- Base and guideway of a ball screw module. Datum: x from the motor end, y from the centreline, z from the bed.
- Bed: six M5 cap screws from above, at x = 50, 150, 250 and y = ±15.
- Carriage: 43 wide, underside at z = 8, passing over those screws. It rides on two rows of 4 mm balls centred at y = ±21, z = 15, over the whole 300 length.
- Screw supports on both end faces: four M3 screws at y = ±26.5, z = 4.5 and 16.5, reaching up to 8.5 in; two 3 mm dowels at y = ±15, z = 3.7, which set the screw true to the balls.
- Switches: M2.5 threads on both sides at x = 50 and 250, z = 14.
- Load on the carriage: 300 N down and 13.5 N m in pitch in normal use; about 117 N m in a crash.
- Room: 66 wide; the table's skirts pass at z = 22.
- Dry hall, some dust. 1,200 a year.

The balls need hard tracks and the threads a tough body, so the rail is C45 with only its tracks induction hardened. It starts as a drawn channel and is milled all over, then straightened, ground and lapped.

The section is a U, 60 wide and 21 high, which stays 1 mm under the table's skirts. The channel is 44 wide, 0.5 clear of the carriage on each side. The floor is 7 thick. A 4.7 counterbore leaves 2.3 under each M5 head, and the 5 mm head stands 0.3 proud, 0.7 below the carriage.

Each track is a pointed arch of 2.16 radius, so the ball touches both flanks at 45 degrees and carries load up, down and sideways. A relieved root frees the grinding wheel and holds grease; 6.5 of wall stays behind it, and about 1.8 at the threaded holes. The tracks should bear about 60 N m in pitch, so a crash may dent them.

Above an 8 mm datum band the sides step back 0.3, so only the band has to be ground true.

The model, in CadQuery:

```python
"""Rail."""

from math import cos, radians, sqrt, tan
import cadquery as cq

EDGE = 0.5
LEAD_IN = 0.3
M2_5, M3, M4, M5 = 2.5, 3, 4, 5
PITCH = {M2_5: 0.45, M3: 0.5, M4: 0.7, M5: 0.8}
CLEARANCE = {M2_5: 2.9, M3: 3.4, M5: 5.5}
RAIL_L, RAIL_W, RAIL_H = 300, 60, 21
DATUM_H, SETBACK, RAIL_BEVEL = 8, 0.3, 3
CHANNEL_W = 44
FLOOR_T, FLOOR_R = 7, 1.5
BED_ROWS, BED_PITCH, BED_COUNT = 30, 100, 3  # the size 60 bed pattern for M5 cap screws
BED_BORE_D, BED_BORE_DEPTH = 9.5, 4.7
SENSOR_PITCH, SENSOR_Z, SENSOR_DEPTH = 200, 14, 3
END_SCREW_Y, END_SCREW_Z, END_SCREW_DEPTH = 26.5, (4.5, 16.5), 10
DOWEL_D = 3
DOWEL_Y = 15
DOWEL_Z = 3.7
DOWEL_FIT, DOWEL_DEPTH = 0.02, 6  # pressed into the rail, to the end of the reamed length
DOWEL_DRILL, REAMER_RUN_OUT = 2.9, 0.5
GUIDE_BALL = 4
TRACK_Y, TRACK_Z, TRACK_ARC = 21, 15, 2.16
ROOT_RELIEF_W, ROOT_RELIEF_DEPTH = 1.6, 2.2  # from the ball's centre; it frees the wheel and holds grease
RAIL_MOUTH = ((0.3, 0), (-0.05, 1.5))  # lead-in of the tracks: how far it opens, and how far from the end
SIDES = (1, -1)
END_SCREWS = [(s * END_SCREW_Y, z) for s in SIDES for z in END_SCREW_Z]
DOWELS = [(s * DOWEL_Y, DOWEL_Z) for s in SIDES]
TRACKS = [(s * TRACK_Y, TRACK_Z) for s in SIDES]
BED_HOLES = [(RAIL_L / 2 + (k - (BED_COUNT - 1) / 2) * BED_PITCH, s * BED_ROWS / 2) for s in SIDES for k in range(BED_COUNT)]
SENSOR_X = [(RAIL_L + s * SENSOR_PITCH) / 2 for s in SIDES]


def facing(x, way):
    """The workplane of a face at x that looks along the screw, one way or the other."""
    return cq.Workplane(cq.Plane(origin=(x, 0, 0), xDir=(0, way, 0), normal=(way, 0, 0)))


def drill_depth(size, depth):
    """How deep the tap drill goes for a blind thread."""
    return depth + 2.5 * PITCH[size]


def turned(*corners):
    """A solid of revolution about z from its (radius, z) corners."""
    return cq.Workplane("XZ").polyline(corners).close().revolve(360, (0, 0, 0), (0, 1, 0))


def drilled_hole(d, depth):
    """A blind hole that ends in the drill's point."""
    return turned((0, 0), (d / 2, 0), (d / 2, -depth), (0, -depth - d / 2 / tan(radians(59))))


def tapped_hole(size, depth):
    thread = turned((0, 0), (size / 2, 0), (size / 2, -depth), (0, -depth))
    return drilled_hole(size - PITCH[size], drill_depth(size, depth)).union(thread)


def seat(d, depth, lead_in=LEAD_IN):
    """A flat-bottomed bore with a lead-in chamfer."""
    return turned((0, 0), (d / 2 + lead_in, 0), (d / 2, -lead_in), (d / 2, -depth), (0, -depth))


def dowel_hole(d):
    return seat(d, DOWEL_DEPTH).union(drilled_hole(DOWEL_DRILL, DOWEL_DEPTH + REAMER_RUN_OUT))


def track_mouth(mouth):
    return turned((0, 0), *[(GUIDE_BALL / 2 + wider, -depth) for wider, depth in mouth], (0, -mouth[-1][1]))


def placed(tool, face, places):
    """Copies of a tool at the places of a face."""
    return face.pushPoints(places).eachpoint(lambda loc: tool.val().moved(loc), True)


def arch_shift(arc, ball):
    """How far the centre of a flank lies behind and beside the ball's, so that they touch at 45 degrees."""
    return (arc - ball / 2) * cos(radians(45))


def pointed_arch(arc, ball):
    """A ball groove along the rail about the ball's centre, with its point to the wall."""
    shift = arch_shift(arc, ball)
    half = sqrt(arc**2 - shift**2)
    return (
        cq.Workplane("YZ", origin=(0, TRACK_Y, TRACK_Z))
        .moveTo(-half - shift, 0)
        .threePointArc((-shift, arc - shift), (half - shift, 0))
        .threePointArc((-shift, shift - arc), (-half - shift, 0))
        .close()
        .extrude(RAIL_L)
    )


wall = RAIL_W / 2 - SETBACK
root_relief = (
    cq.Workplane("YZ", origin=(0, TRACK_Y, TRACK_Z))
    .rect(ROOT_RELIEF_DEPTH, ROOT_RELIEF_W, centered=(False, True))
    .extrude(RAIL_L)
)
rail = (
    cq.Workplane("YZ")
    .polyline([
        (0, 0), (RAIL_W / 2, 0), (RAIL_W / 2, DATUM_H), (wall, DATUM_H), (wall, RAIL_H - RAIL_BEVEL), (wall - RAIL_BEVEL, RAIL_H),
        (CHANNEL_W / 2 + EDGE, RAIL_H), (CHANNEL_W / 2, RAIL_H - EDGE), (CHANNEL_W / 2, FLOOR_T), (0, FLOOR_T),
    ])
    .close()
    .extrude(RAIL_L)
    .edges(cq.selectors.NearestToPointSelector((RAIL_L / 2, CHANNEL_W / 2, FLOOR_T)))
    .fillet(FLOOR_R)
    .cut(pointed_arch(TRACK_ARC, GUIDE_BALL))
    .cut(root_relief)
    .mirror("XZ", union=True)
)
rail = (
    rail.copyWorkplane(cq.Workplane("XY", origin=(0, 0, FLOOR_T)))
    .pushPoints(BED_HOLES)
    .cboreHole(CLEARANCE[M5], BED_BORE_D, BED_BORE_DEPTH)
)
for s in SIDES:
    side = cq.Workplane(cq.Plane(origin=(0, s * wall, SENSOR_Z), xDir=(1, 0, 0), normal=(0, s, 0)))
    rail = rail.cut(placed(tapped_hole(M2_5, SENSOR_DEPTH), side, [(x, 0) for x in SENSOR_X]))
for x, way in ((0, -1), (RAIL_L, 1)):
    rail = (
        rail.cut(placed(tapped_hole(M3, END_SCREW_DEPTH), facing(x, way), END_SCREWS))
        .cut(placed(dowel_hole(DOWEL_D - DOWEL_FIT), facing(x, way), DOWELS))
        .cut(placed(track_mouth(RAIL_MOUTH), facing(x, way), TRACKS))
    )

result = rail
```
